An aeroplane's nose shells need a stiffener near their rear joint, which also carries the back end of an electronics tray. Heights are from the joint between upper and lower shell, on the centreline.

- The shells' inside is 130.4 mm out at height 0 and leans in by 1.3° both ways. The roof is at 213.4 and the belly at -168.4. The roof is flat over 174 mm and the belly over 124 mm, with full corners between.
- The tray's underside lies at -70. It is 170 mm wide and has ears 200 mm across, about 80 mm short of its far end.
- The loaded tray must come out backward through this part, lifted 20 mm, with units up to 76 mm high.
- A bar 120 x 12 mm that takes the tray's screws is bonded to the rear face, just under the tray.
- The tray loads it with 90 N at most.
- 40 a year.

What the tray needs is a large hole, and what the shells need is a stiff edge. A flat ring laser-cut from 3 mm 6061-T6 gives both and is simply bonded in.

The main window is 220 mm wide and 260 mm high, and starts at the tray's underside. It passes the 200 mm ears with 10 mm at each side, and leaves 16 to 23 mm of metal along the shells, least just below the upper corners. Its corners have a 22 mm radius, which the 170 mm tray clears where it rests.

A second window, 130 x 60 mm, lightens the lower part. Between the two stays a bar 16 mm high, which backs the whole height of the bonded one. Even if 45 N at each tray screw, 50 mm out, had to reach the sides of the main window, the bar would see 2.7 N m, or 21 MPa.

The part in CadQuery (millimetres):

```python
"""Nose ring."""

import math
import cadquery as cq

BOND = 0.15  # bond line
THRUST_Z = -130  # thrust line, and the seam of all fuselage shells
SHELL_WALL = 1.6
SHELL_DRAFT = 1.3
HALF_WIDTH = 132
BACK, BELLY = (215, 0.66, 0.8), (170, 0.47, 0.53)  # height from the seam, flat share of the width, straight share of the height
FRAME_T = 3
TRAY_Z = -200

LEAN = math.tan(math.radians(SHELL_DRAFT))


def arch(half_width, high, flat, straight, inset=0):
    """From seam to seam: drafted sides, full corners and a flat top."""
    foot, top = half_width - inset, high - inset
    knee, edge = (foot - LEAN * straight * high, straight * high), (flat * half_width, top)
    rise = 0.56 * (top - knee[1])
    right = [((foot, 0), knee), (knee, (knee[0] - LEAN * rise, knee[1] + rise), (edge[0] + 0.56 * (knee[0] - edge[0]), top), edge)]
    return [*right, (edge, (-edge[0], top)), *([(-x, z) for x, z in reversed(span)] for span in reversed(right))]


def frame_outline():
    """What fits inside the shells, laid flat: y of the sketch is up."""
    upper, lower = (arch(HALF_WIDTH, *half, SHELL_WALL + BOND) for half in (BACK, BELLY))
    spans = [*upper, *([(-x, -z) for x, z in span] for span in lower)]
    profile = cq.Workplane("XY", origin=(0, THRUST_Z, 0)).moveTo(*spans[0][0])
    for span in spans[:-1]:
        if len(span) == 2:
            profile = profile.lineTo(*span[1])
        else:
            profile = profile.bezier(list(span[1:]), includeCurrent=True)
    return profile.close()


def window(centre, size, radius):
    return (
        cq.Workplane("XY", origin=(*centre, 0))
        .box(*size, FRAME_T, centered=(True, True, False))
        .edges("|Z")
        .fillet(radius)
    )


wide = 220

result = (
    frame_outline()
    .extrude(FRAME_T)
    .cut(window((0, TRAY_Z + 130), (wide, 260), 22))
    .cut(window((0, TRAY_Z - 46), (130, 60), 25))
)
```
